Needed 400 times a year: the pressure wall round the air cushion of an acid-line damper, which also clamps the rim of a PTFE bellows. Taking the rim's top face as datum, the rim is 163.3 mm across in a recess of 163.6 mm whose wall stands 2 mm higher; it has six 3 mm leak holes at 66 mm radius and is sealed underneath by two O-rings, inside and outside the holes, in grooves from 117 to 125 mm and from 139 to 147 mm, while the bellows itself is 112 mm across. The top plate seats at 164 mm in a ring-shaped recess from 135 to 163.3 mm, 2 mm deep, with its own O-ring groove from 139 to 147 mm. Tie rods press the stack together with 15 kN, the air reaches 7 bar, fumes surround it, and any liquid that leaks past the bellows must find the six holes.

Air inside and fumes outside allow coated aluminium, turned from thick 6061-T6 tube to 163 mm outside and 136 mm bore. The wall looks heavy for 7 bar, at 0.7 x 136 / (2 x 13.5) = 3.5 MPa, but its end face has to cover the top plate's seal groove with a land on each side.

At the bottom an inner flange, 10 mm thick, narrows the bore to 117 mm. Without it the barrel would press the rim only outside 136 mm, and nothing would hold the rim down over its inner seal, which ends at 125 mm. The bellows still clears the flange by 2.5 mm.

The lower face has a groove for a 140 x 3 O-ring. Inside that runs a gutter 3 mm wide and 2 mm deep at 66 mm radius, and six milled slots lead a leak into it from the bellows' side, so it reaches the rim's holes whichever way the barrel is turned.

The model, in OpenSCAD:

```openscad
// Barrel. Stands on the bellows' rim alone, so that the rods' whole pull clamps the rim onto its seals.

$fn = 360;

EDGE = 0.5;
BARREL_D = 163;
BARREL_H = 164;
BARREL_BORE = 136;
SOLE_BORE = 117;  // the barrel's inner flange, which clamps the bellows' rim
SOLE_T = 10;
BARREL_SEAL = [140, 3];  // inside diameter, cord
GROOVE = [4, 2.3];  // width, depth
DRAINS = 6;
DRAIN_D = 3;
DRAIN_R = 66;
GUTTER_DEPTH = 2;
BELLOWS_D = 112;

eps = 0.01;

// Revolves a section of [diameter, z] points about z.
module turned(profile) {
    rotate_extrude()
        polygon([for (p = profile) [p[0] / 2, p[1]]]);
}

// Cuts a ring-shaped groove upwards into the face at z = 0.
module face_groove(inner, outer, depth) {
    turned([[inner, -eps], [outer, -eps], [outer, depth], [inner, depth]]);
}

module seal_groove(seal) {
    middle = seal[0] + seal[1];
    face_groove(middle - GROOVE[0], middle + GROOVE[0], GROOVE[1]);
}

module gutter() {
    face_groove(2 * DRAIN_R - DRAIN_D, 2 * DRAIN_R + DRAIN_D, GUTTER_DEPTH);
}

module drains() {
    for (i = [0 : DRAINS - 1])
        rotate([0, 0, i * 360 / DRAINS])
            translate([BELLOWS_D / 2, -DRAIN_D / 2, -eps])
                cube([DRAIN_R - BELLOWS_D / 2, DRAIN_D, GUTTER_DEPTH + eps]);
}

module barrel() {
    difference() {
        turned([
            [SOLE_BORE + 2 * EDGE, 0],
            [BARREL_D - 2 * EDGE, 0],
            [BARREL_D, EDGE],
            [BARREL_D, BARREL_H - EDGE],
            [BARREL_D - 2 * EDGE, BARREL_H],
            [BARREL_BORE, BARREL_H],
            [BARREL_BORE, SOLE_T],
            [SOLE_BORE, SOLE_T],
            [SOLE_BORE, EDGE]
        ]);
        seal_groove(BARREL_SEAL);
        gutter();
        drains();  // lead a leak off the rim into the gutter
    }
}

barrel();
```
